- Covers the cantilevered arm of a pipetting robot and keeps fingers and drips off its toothed belt.
- Datum: the arm's front end and underside. The beam is a channel 41.96 mm wide and 82.48 high, open to the left, with 1.6 mm chamfers on its top edges. An end cap 6.5 mm thick closes its front, flush with its right side; the cap's face is the arm's front end.
- The belt runs inside, 66.5 to 72.5 mm up. A carriage block slides out through the open side, up to 59 mm high; its plate passes 3.67 mm outside the beam's left face, and the edge of the sheet cover on that plate 2.52 mm outside it.
- The belt's tensioning stud, M5, rises through the top on the centreline, 20.5 mm from the front. It moves 5 mm and is clamped by a nut above.
- On the right, M3 cable clamps screw into the beam at (distance, height) 208.6, 4.8; 212.4, 19.2; 302.5, 53; 302.5, 74.
- A motor plate starts 314.5 mm from the front.
- One per robot, 300 a year.

The open side must stay open for the carriage, so the cover is a hook in section: down the whole right side, across the top, and 20 mm down on the left. That lip ends 64 mm up, 5 mm above the carriage and below the belt's lower edge. A finger can still reach up behind it through the open side, so the cover alone doesn't keep fingers off the belt: the robot's hood does that, with switches that stop the arm when it is lifted. No fixed cover can close this side, as the carriage travels along it. Whether the hood and its switches are guard enough for the belt is for the lead engineer to decide.

I laser-cut it from 1.52 mm 5052-H32, which folds without cracking, and anodise it black. On the left this thickness, with 0.3 mm of play over the beam, leaves 1.85 mm to the passing plate and 0.7 mm to the edge of the plate's cover. The inside bend radius equals the sheet and clears the beam's chamfers, so the cover can lie flat on top and side. The play is there because a cover 41.96 mm wide inside, just the beam's width, won't go on if it is folded a little narrow. So the top is 0.3 mm wider on the left, which makes it 42.26 ± 0.2 mm inside: the narrowest cover still has 0.1 mm to spare over the beam, and the widest leaves 0.5 mm to the edge that passes.

It is 311.5 mm long, 3 mm short of the motor plate. A slot 5.56 mm wide lets the tensioning stud slide its 5 mm; the nut then clamps through the sheet onto the beam. Four M4 screws hold the right side, one M3 screw into the end cap holds the front end, and clearance holes let the cable clamps' screws reach the beam.

The model, in build123d:

```python
"""Arm cover. The arm's front end is at y = -236.5, its underside at z = 172 and its centreline at x = 0; +y runs to the rear and +x to the right."""

import math
from build123d import *

ADD = Mode.ADD
CUT = Mode.SUBTRACT
RIGHT = (1, 0, 0)
SIDES = (-1, 1)
SHEET = 1.52
CLEAR = {2: 2.4, 2.5: 2.9, 3: 3.4, 4: 4.5, 5: 5.5, 6: 6.6}
DECK = 108
HOLDER_H = 46
RACK_T = 3
TIP_GRIP = 7
TIP_SHOULDER = 3
TIP_CLEAR = 5
RACKED_TOP = DECK + HOLDER_H + RACK_T + TIP_SHOULDER + TIP_GRIP
ARM_HALF = 22.5
ARM_FOOT = RACKED_TOP + TIP_CLEAR
ARM_TOP = 256
ARM_FRONT = -236.5
CAP_T = 6.5
ROOF_Z = 248.5
ARM_COVER_REAR, ARM_LIP_Z = 75, 236
FOLD_PLAY = 0.3  # the cover is this much wider inside than the beam, on the left, so that one folded narrow still goes on
Y_IDLER_Y = -216
Y_SLOT = (5, 5.56)
CABLE_D = 7
LOOP_SADDLE = (-26, ARM_FOOT + 12)
ROOT_SADDLE = (66, 235.5)
TALL_SADDLE, FLAT_SADDLE = (CABLE_D, 2 * CABLE_D - 0.6, 7.5), (2 * CABLE_D, CABLE_D - 0.4, 10.5)  # slot width, slot depth, screws to each side
LOOP_TILT = 15  # the line through the front cable clamp's two screws leans this many degrees from upright
TILT_COS, TILT_SIN = math.cos(math.radians(LOOP_TILT)), math.sin(math.radians(LOOP_TILT))


def at_x(x, points):
    return [(x, y, z) for y, z in points]


ARM_COVER_SCREWS = [(-212 + 66 * k, 197) for k in range(4)]
CAP_SCREW = (ARM_FRONT + CAP_T / 2, 214)


def pair(centre, half, along):
    """Two screw holes, one to each side of a centre, along its first or second coordinate."""
    return [(centre[0] + s * half * (along == 0), centre[1] + s * half * (along == 1)) for s in SIDES]


def facing(at, way, x_dir=None):
    """The place at a point whose own z runs along way."""
    return Plane(origin=at, z_dir=way, x_dir=x_dir).location


def across(y):
    """A sketch plane in x and z; extrusions from it run forward."""
    return Plane.XZ.offset(-y)


def outline(points, mode=ADD):
    """A closed outline in the open sketch; a third number rounds that corner."""
    face = Face(Wire.make_polygon([p[:2] for p in points]))
    for p in points:
        if len(p) > 2 and p[2]:
            face = face.fillet_2d(p[2], [face.vertices().sort_by_distance(p[:2])[0]])
    add(face if face.normal_at().Z > 0 else -face, mode=mode)


def folded(line, t, r=None):
    """The section of a bent sheet in the open sketch: the metal lies to the left of the line, and bends have the inside radius r."""
    r, line = r or t, [Vector(*p) for p in line]
    ways = [(b - a).normalized() for a, b in zip(line, line[1:])]
    near, far = [], []
    for p, a, b in zip(line, ways[:1] + ways, ways + ways[-1:]):
        turn, q = a.cross(b).Z, p + Vector(-a.Y - b.Y, a.X + b.X) * (t / (1 + a.dot(b)))
        radii = (0, 0) if abs(turn) < 1e-9 else (r + t, r) if turn > 0 else (r, r + t)
        near.append((p.X, p.Y, radii[0]))
        far.append((q.X, q.Y, radii[1]))
    outline(near + far[::-1])


def pegs(points, way, d, length, mode=ADD):
    """Cylinders that stand on the points and run along way."""
    with Locations(*[facing(p, way) for p in points]):
        Cylinder(d / 2, length, align=(Align.CENTER, Align.CENTER, Align.MIN), mode=mode)


def drilled(points, face, d, depth):
    """Holes into the face that looks along `face`."""
    pegs(points, -Vector(face), d, depth, CUT)


LOOP_SADDLE_SCREWS = [(LOOP_SADDLE[0] + s * TALL_SADDLE[2] * TILT_SIN, LOOP_SADDLE[1] + s * TALL_SADDLE[2] * TILT_COS) for s in SIDES]
ARM_SADDLE_SCREWS = LOOP_SADDLE_SCREWS + pair(ROOT_SADDLE, FLAT_SADDLE[2], 1)


def tension_slot():
    with BuildSketch(Plane.XY.offset(ROOF_Z)) as slot:
        with Locations((0, Y_IDLER_Y)):
            SlotCenterToCenter(*Y_SLOT, rotation=90)
    extrude(slot.sketch, amount=ARM_TOP - ROOF_Z, mode=CUT)


with BuildPart() as part:
    with BuildSketch(across(ARM_COVER_REAR)):
        folded([(ARM_HALF, ARM_FOOT), (ARM_HALF, ARM_TOP), (-ARM_HALF - FOLD_PLAY, ARM_TOP), (-ARM_HALF - FOLD_PLAY, ARM_LIP_Z)], SHEET)
    extrude(amount=ARM_COVER_REAR - ARM_FRONT)
    drilled(at_x(ARM_HALF, ARM_COVER_SCREWS), RIGHT, CLEAR[4], SHEET)
    drilled(at_x(ARM_HALF, ARM_SADDLE_SCREWS + [CAP_SCREW]), RIGHT, CLEAR[3], SHEET)
    tension_slot()

result = part.part
```
